Closes the open end of an 88 mm robot joint against spatter and splashes (IP54). Service staff must be able to remove it. We need 1,500 a year.

Heights are from the housing's rim, outward positive.
- Housing: Ø81 bore, 6 mm deep, with a Ø83 recess 2.2 deep at the rim for an O-ring 80 × 1.5
- Three steel pillars at radius 28, at 90°, 225° and 315°: shoulders at −0.9, Ø4.5 noses up to +1.4, tapped for countersunk M3
- Brake release stem: Ø5 at radius 17, 118°, ending at +3, with a lip seal 5 × 9 × 2
- A bonded foil, Ø86 × 0.5, covers the outer face and ends flush with the stem
- Wires cross from 180° and from 60° to the middle, up to −0.9
- A screwdriver can reach the rim at 270°
- It must not fit the wrong way round

At 1,500 a year a mould pays, and PC-ABS V0 resists flame from spatter. The stem and foil put the outer face at +2.5, so the cap is a 2.5 mm disc of Ø88.

Its skirt is Ø80.6, 5 mm deep and about 2 mm thick. The gap to the recess is (83 − 80.6) / 2 = 1.2 mm, which squeezes the 1.5 mm cord by 20%.

Ø5 holes pass the pillar noses. The screws tighten on steel, and only the outer edge of their heads holds the plastic, so its creep can't loosen them.

The stem's seal has a Ø9 pocket with 2 mm of plastic under it, in a local boss. The stem hole and the uneven pillar angles allow one position only. The gate's stub lies in a well 0.6 mm deep, under the foil. A notch 10 mm wide and 1.2 high lets a blade in at 270°, outside the O-ring.

The part in OpenSCAD (millimetres):

```openscad
// Wrist cap. z points outward from the joint's output face, so the housing's rim is at z = 107.

$fn = 96;
eps = 0.01;

barrel = 88;
length = 110;
cap_t = 2.5;
// Housing's inside
cap_play = 0.4;
wall = 4;
cord = 1.5;
// Motor and brake
can = 62;
stator = 50;
brake = 40;
small_screw = 3;
pillar_nose = 4.5;

FOIL_T = 0.5;
LEAD_IN = 0.5;
SQUEEZE = 0.8;
PILLAR_ANGLES = [90, 225, 315];
CAP_SEAT_DEPTH = 6;
CAP_WALL = 2;
GATE_WELL = [8, 0.6];
NOSE_PLAY = 0.5;
PRY_NOTCH = [10, 1.2];
pry_angle = 270;
RELEASE_ANGLE = 118;
RELEASE_D = 5;
RELEASE_SEAL = [9, 2];
COUNTERSUNK = 2.24;

top = length - FOIL_T;
rim = top - cap_t;
skirt = rim - CAP_SEAT_DEPTH + 1;
spigot = barrel - 2 * wall + 1 - cap_play;
cap_boss_z = 106.1;
pillar_circle = (can + stator) / 2;
release_r = brake / 2 - 3;
gland = spigot + 2 * SQUEEZE * cord;  // bore of the recess that squeezes the cap's O-ring

// The point at a distance from one corner towards another
function toward(here, other, distance) =
    here + (other - here) * distance / norm(other - here);

// Both ends of a corner's chamfer
function chamfered(before, here, after, size) =
    [toward(here, before, size), toward(here, after, size)];

module around(circle, angles, z = 0) {
    for (angle = angles)
        rotate(angle) translate([circle / 2, 0, z]) children();
}

module shell() {
    inner = spigot / 2 - CAP_WALL;
    draft = atan(0.15 / (rim - skirt));
    fillet_r = 0.8;
    fillet_x = inner - fillet_r / tan((90 + draft) / 2);
    steps = 12;

    rotate_extrude($fn = 240)
        polygon(concat(
            [[0, rim]],
            [for (i = [0 : steps])
                let (a = 90 - (90 - draft) * i / steps)
                [fillet_x + fillet_r * cos(a), rim - fillet_r + fillet_r * sin(a)]],
            [[inner + 0.15, skirt]],
            chamfered([inner + 0.15, skirt], [spigot / 2 - 0.1, skirt], [spigot / 2, rim], LEAD_IN),
            [[spigot / 2, rim], [barrel / 2, rim]],
            chamfered([barrel / 2, rim], [barrel / 2 - 0.1, top], [0, top], 0.8),
            [[0, top]]
        ));
}

// Countersunk screw's hole, wide enough for the pillar's nose, below z = 0
module cap_screw_hole(depth) {
    head = COUNTERSUNK * small_screw + 0.1;
    nose = pillar_nose + NOSE_PLAY;
    rotate_extrude()
        polygon([
            [0, eps],
            [head / 2 + eps, eps],
            [nose / 2, -(head - nose) / 2],
            [nose / 2, -depth - eps],
            [0, -depth - eps]
        ]);
}

// Room for a screwdriver's blade under the cap's rim, outside the O-ring
module pry_notch() {
    rotate(pry_angle)
        translate([gland / 2 + LEAD_IN, -PRY_NOTCH[0] / 2, rim - eps])
            cube([10, PRY_NOTCH[0], PRY_NOTCH[1] + eps]);
}

well = GATE_WELL[0];
sunk = GATE_WELL[1];
seat = RELEASE_SEAL[0];
deep = RELEASE_SEAL[1];
stem = RELEASE_D + 1;

difference() {
    union() {
        shell();

        // Bosses that stand on the pillars and pass their noses
        around(pillar_circle, PILLAR_ANGLES, cap_boss_z)
            cylinder(h = rim - cap_boss_z + eps, r1 = small_screw + 1, r2 = small_screw + 1.2);

        // The gate's vestige lies in a well under the foil, and the wall steps down with it
        translate([0, 0, rim - sunk])
            cylinder(h = sunk + eps, r1 = well / 2, r2 = well / 2 + 3 * (sunk + eps));

        // The brake's hand release passes through a seal; with the uneven pillars it lets the cap fit one way only
        around(2 * release_r, [RELEASE_ANGLE], rim - 1.5)
            cylinder(h = 1.5 + eps, r1 = seat / 2 + 1.8, r2 = seat / 2 + 2);
    }

    around(pillar_circle, PILLAR_ANGLES, top)
        cap_screw_hole(top - cap_boss_z);

    translate([0, 0, top - sunk])
        cylinder(h = sunk + eps, r1 = well / 2 - sunk, r2 = well / 2 + eps);

    pry_notch();

    around(2 * release_r, [RELEASE_ANGLE]) {
        translate([0, 0, top - deep])
            cylinder(h = deep + eps, d = seat);
        translate([0, 0, rim - 1.5 - eps])
            cylinder(h = top - rim + 1.5 + 2 * eps, d = stem);
    }
}
```
